Under the elbow of a robot arm is a round service opening, Ø116, through which sixteen joint bolts are tightened. Please design its lid.

The arm's casting has a recess round the opening, Ø139 and 3.5 mm deep, on the elbow's axis. In its floor are six M3 threads on a Ø128 circle, the first at 30° from the arm's centreline. Button-head M3 screws are 1.65 mm high. Lid and screws must not stand below the casting, which is set down on its underside during service.

The lid only keeps dust out and fingers away from the bolts. It is seen from below and should match the white arm. It moves with the arm in dry factory air. Number needed: 400 a year.

A flat disc is enough, because nothing behind the opening reaches the recess and no load acts on it. I take steel sheet DC01, laser cut with its holes in the same pass, then powder coated white.

The recess limits the thickness. At 1.5 mm, lid and screw head together take 3.15 of the 3.5 mm, so the arm can be set down without resting on the screws. A 2 mm sheet would make 3.65 and stand out.

The disc is Ø138, which leaves a gap of 0.5 mm all round for coating and paint. It overlaps the opening by 11 mm. Six 3.4 mm holes lie on the Ø128 circle, with 3.3 mm of metal outside each.

CAD program (CadQuery, mm):

```python
"""Elbow lid."""

import math
import cadquery as cq

CLEAR = {3: 3.4, 4: 4.5, 5: 5.5, 6: 6.6, 8: 9, 10: 11}  # ISO 273 medium holes


def polar(r, angle, x=0):
    return (x + r * math.cos(math.radians(angle)), r * math.sin(math.radians(angle)))


def ring(circle, count, start=0, x=0):
    return [polar(circle / 2, start + 360 * k / count, x) for k in range(count)]


LID_R = 69
LID_T = 1.5
LID_CIRCLE = 128

result = (
    cq.Workplane("XY")
    .circle(LID_R)
    .pushPoints(ring(LID_CIRCLE, 6, 30))
    .circle(CLEAR[3] / 2)
    .extrude(LID_T)
)
```
